The knee of a bench-top walking machine hinges on this part. The shank's eye, 12.8 mm wide with a 5 mm bore, sits in the middle of a 13 mm slot in the thigh, and a ball bearing of 5 mm bore and 5 mm width lies on either side of the slot. Covers close the outer faces of the bearings, 23 mm apart; each bears on the outer ring only, and is hollowed 0.5 mm deep and 8.5 mm across to clear the inner ring and this part, which turn with the shank. An M3 set screw in the shank, square to the hinge axis and at mid-width, has to hold the part both ways along the axis, and it must still slide out by hand for service. A knee that folds in a failed launch puts about 160 N on each bearing. Eight are used a year, indoors.

Sliding out for service is the hard part, because a set screw raises a burr where it bites. The pin therefore has a waist in the middle, 4.4 mm in diameter and 3.15 mm wide. The burr stays below the full diameter, and the M3 screw fits between the waist's shoulders, which locates the pin endwise.

The rest is 4.99 mm in diameter, 0.01 mm under the bearings' bore, and 23 mm long, so it fills both bearings and ends level with them. Chamfers of 0.3 mm lead it in.

Each bearing's 160 N acts 9 mm from the middle. If the eye spreads its load evenly, the waist sees 160 × (9 − 3.2) mm = 0.93 N m, or 111 MPa, which stainless 303 bears. This steel also turns cleanly and doesn't rust in a fit that must come apart. It is turned from bar and ground to size.

The model, in FreeCAD:

```python
"""Small knee pin."""

import FreeCAD as App
import Part
from FreeCAD import Vector

FINE_LEAD = 0.3
S_KNEE_BEARING = (5, 11, 5, 6.9)
SEAT_FIT = 0.01  # a pressed seat is so much under (N7), a floating one over (H7), a journal under (g6)
S_SLOT_W = 13
S_PIN_D, S_PIN_L = S_KNEE_BEARING[0] - SEAT_FIT, S_SLOT_W + 2 * S_KNEE_BEARING[2]  # slides through bearings and shank
S_PIN_WAIST = (4.4, 3.15)


def mirrored(*half):
    """A closed face that is alike on both sides of x = 0."""
    points = [Vector(x, y, 0) for x, y in half]
    points += [Vector(-x, y, 0) for x, y in reversed(half)]
    return Part.Face(Part.makePolygon(points + points[:1]))


r, end, (waist, wide) = S_PIN_D / 2, S_PIN_L / 2, S_PIN_WAIST
profile = mirrored((end, 0), (end, r - FINE_LEAD), (end - FINE_LEAD, r), (wide / 2, r), (wide / 2, waist / 2))

result = profile.revolve(Vector(0, 0, 0), Vector(1, 0, 0), 360)
Part.show(result)
```
